- Hangs a battery under a plate of circuit boards, inside a sealed cylinder. It must come off without disturbing the boards.
- Datum: the plate's underside, z = 0, on the cylinder's axis.
- Battery: 113 x 69 x 43 mm, 0.68 kg, base at -73.5.
- Plate: M3 threads at x = ±46, y = ±41.
- A metal strap, 16 mm wide, crosses the battery at x = 0 on 1 mm of foam. Its 2.9 mm tapping screws are at y = ±40.
- Two soft heat pads, 32 x 54 mm, on the battery's base at x = ±36, must touch cooling blocks whose tops are at -76.
- Everything passes a 140 mm round opening.
- Dry air, up to 58 °C; carried and knocked about on boats.
- Make 25 a year.

A tray with tall posts and openings suits sintering: PA12 gives it in one piece with no mould, and it stands 58 °C.

The tray is 114 x 70 mm inside, half a millimetre of play each side, with a 2.5 mm floor and a 12 mm rim. A circle of 136 mm trims its corners to pass the opening. The floor has two windows of 35 x 57 mm, so the pads reach the blocks directly; the strips between and round them carry the battery.

Four posts, 10 mm across, rise to the plate. They are hollow, with a seat 4 mm below the top, so M3 x 8 screws go up from underneath and the boards stay in place. Two shorter posts at y = ±40 end 1 mm above the battery. The strap stops on them, which sets how far it squeezes the foam.

The model, in build123d:

```python
"""Battery cradle. Its screws go up through the hollow posts, so it comes off with the boards left in place. The battery's gap pads pass through its floor. The plate's underside, the brief's datum, is at z = -18 here."""

from build123d import *

HULL_TOP = 26
PLATE_T = 4
PILLAR_L = 40
PLATE_TOP = HULL_TOP - PILLAR_L
PLATE_UNDER = PLATE_TOP - PLATE_T
BATTERY, BATTERY_Z, CRADLE_T, CRADLE_PLAY, CRADLE_R = (113, 69, 43), -91.5, 2.5, 1, 68
CRADLE_POSTS, CRADLE_POST_D, CRADLE_SEAT = [(x, y) for x in (-46, 46) for y in (-41, 41)], 10, 4
BLOCK = (32, 54, 6)
BLOCK_XS = (-36, 36)
BLOCK_PLAY = 1.5
STRAP_Y = 40
PAD_FITTED = 1


def rod(d, z0, z1):
    return Solid.make_cylinder(d / 2, z1 - z0, Plane.XY.offset(z0))


PAD_Z = BATTERY_Z + BATTERY[2]
STRAP_Z = PAD_Z + PAD_FITTED

length, width = BATTERY[0] + CRADLE_PLAY, BATTERY[1] + CRADLE_PLAY
with BuildPart() as cradle:
    with BuildSketch(Plane.XY.offset(BATTERY_Z - CRADLE_T)):
        RectangleRounded(length + 2 * CRADLE_T, width + 2 * CRADLE_T, 2 + CRADLE_T)
        Circle(CRADLE_R, mode=Mode.INTERSECT)
        with Locations([(x, 0) for x, y in CRADLE_POSTS if y > 0] + [(0, 0)]):
            Rectangle(7, 2 * STRAP_Y)
    extrude(amount=CRADLE_T + 12)
    add([Pos(*post) * rod(CRADLE_POST_D, BATTERY_Z - CRADLE_T, PLATE_UNDER) for post in CRADLE_POSTS])
    add([Pos(*post) * (rod(6.5, BATTERY_Z - CRADLE_T, PLATE_UNDER - CRADLE_SEAT) + rod(3.5, BATTERY_Z, PLATE_UNDER)) for post in CRADLE_POSTS],
        mode=Mode.SUBTRACT)
    add([Pos(0, y) * (rod(8, BATTERY_Z - CRADLE_T, STRAP_Z) - rod(2.3, STRAP_Z - 13, STRAP_Z)) for y in (STRAP_Y, -STRAP_Y)])
    with BuildSketch(Plane.XY.offset(BATTERY_Z)):
        RectangleRounded(length, width, 2)
    extrude(amount=12, mode=Mode.SUBTRACT)
    with BuildSketch(Plane.XY.offset(BATTERY_Z)):
        with Locations([(x, 0) for x in BLOCK_XS]):
            RectangleRounded(BLOCK[0] + 2 * BLOCK_PLAY, BLOCK[1] + 2 * BLOCK_PLAY, 2)
    extrude(amount=-CRADLE_T, mode=Mode.SUBTRACT)

result = cradle.part
```
